A processor's heat sink has a nickel-plated copper base, 99 x 87 mm, with a tall block of fins in its middle. This part fills a corner beside one of the two fixing screws. Positions are from the base's middle, with y along the air.

- Screw: at (43.5, 9), with a 9 mm spring and a 9.5 mm head that must stay free.
- Main fin block: ends at x = 37.15 mm; its fins stand at 2 mm pitch.
- Room: out to the base's edges at x = 49.5 and y = 43.5 mm; 26 mm up to the cover.
- Heat: about 5 W of the processor's 130 W, into air at 3 m/s. It must conduct well into the base.
- The same piece, turned half round, serves the opposite corner.
- 32,000 a year.

Thin fins at a 2 mm pitch are too close for an extrusion of this height, so they are stamped from 0.3 mm aluminium 1050 and zipped together. Nickel plating lets them take solder, which joins them to the copper.

Six fins at 2 mm pitch make a block 10.3 mm wide. Placed from x = 38.85 to 49.15 mm, it carries on the main block's pitch and stays inside the base's edge. The length is 28.5 mm, from the rear edge to y = 15 mm, which clears the screw's head by 1.25 mm.

Folded flanges close the whole bottom, giving a flat face to solder. They also close most of the top, in three lengths, so the air stays between the fins. The fins are 21 mm high. Their sides offer 6 x 2 x 28.5 x 21 = 7,200 mm²; at 40 W/m²K, 5 W needs about 17 K.

CAD program (CadQuery, mm):

```python
"""Short fins. The origin is the corner that stands on the base at the brief's x = 38.85, y = 15 mm; here x runs along the air, y up and z outward."""

import cadquery as cq

SINK_L = 87
FIN_T = 0.3
FIN_PITCH = 2
SIDE_H = 21
SIDE_FINS = 6
SINK_SCREW, SCREW_GAP = (43.5, 9), 12
SHORT_L, LONG_L = (SINK_L - SCREW_GAP) / 2 - SINK_SCREW[1], (SINK_L - SCREW_GAP) / 2 + SINK_SCREW[1]
FIN_TOPS = {SINK_L: [(3, 7.5), (9.5, 15), (18, 69), (72, 77.5), (79.5, 84)], SHORT_L: [(1, 5), (7, 21.5), (23.5, SHORT_L - 1)], LONG_L: [(1, 5), (7, 19), (21, 39.5), (41.5, LONG_L - 1)]}

length = SHORT_L
h = SIDE_H
count = SIDE_FINS
deep = (count - 1) * FIN_PITCH + FIN_T

stack = (
    cq.Workplane("XY")
    .pushPoints([(0, 0, i * FIN_PITCH) for i in range(count)])
    .box(length, h, FIN_T, centered=False)
    .union(cq.Workplane("XY").box(length, FIN_T, deep, centered=False))
)
for start, end in FIN_TOPS[length]:
    stack = stack.union(
        cq.Workplane("XY", origin=(start, h - FIN_T, 0)).box(end - start, FIN_T, deep, centered=False)
    )

result = stack
```
